The sealed electronics room of our outdoor solar inverter has a window in its floor, 274 × 99.5 mm. A cast box of potted inductors closes it from outside, and I need the seal between the two.

The box's flange already has a groove: 2.3 mm deep, 4.2 wide at the mouth and 3.8 at the floor, with 0.6 radii along both floor edges. Its centre line is a 281 × 106 rectangle with 8 mm corner radii, centred on the window. The housing's face opposite is flat. Twelve M4 screws outside the groove pull the two metal faces into contact.

The joint must hold IP65 for 15 years without attention. Outside air runs from −25 to 60 °C, and the room inside reaches about 75 °C. We build 60,000 inverters a year, each with one such joint.

The flange closes metal to metal, so the groove's depth alone sets the squeeze. A strip 3 mm high in a groove 2.3 deep is squeezed 0.7 / 3 = 23 %, inside the 15 to 30 % that suits solid rubber.

Solid rubber keeps its volume, so the groove needs spare room. At 2.5 wide the section is 7.5 mm² in a groove of about 9 mm². A strip 3.2 wide would have 9.6 mm² and hold the faces apart. The 2.5 width also stands on the flat floor between the two radii.

The material is silicone, which stays elastic at −25 °C and withstands 75 °C for years. It is compression moulded as one closed loop along the groove's centre line, so there is no joint to leak. Cutting it from sheet would use only 760 × 2.5 = 1,900 mm² of a 283.5 × 108.5 blank, about 6 %.

The model, in CadQuery:

```python
"""Box gasket."""

import cadquery as cq

FLAT_SEAL = 2.5
FLAT_SEAL_HIGH = 3
BOX_SEAL = (281, 106, 8)


def rounded_block(wide, high, corner):
    """A block with rounded upright edges, as high as the gasket."""
    return (
        cq.Workplane("XY")
        .rect(wide, high)
        .extrude(FLAT_SEAL_HIGH)
        .edges("|Z")
        .fillet(corner)
    )


wide, high, corner = BOX_SEAL

outer = rounded_block(wide + FLAT_SEAL, high + FLAT_SEAL, corner + FLAT_SEAL / 2)
inner = rounded_block(wide - FLAT_SEAL, high - FLAT_SEAL, corner - FLAT_SEAL / 2)

result = outer.cut(inner)
```
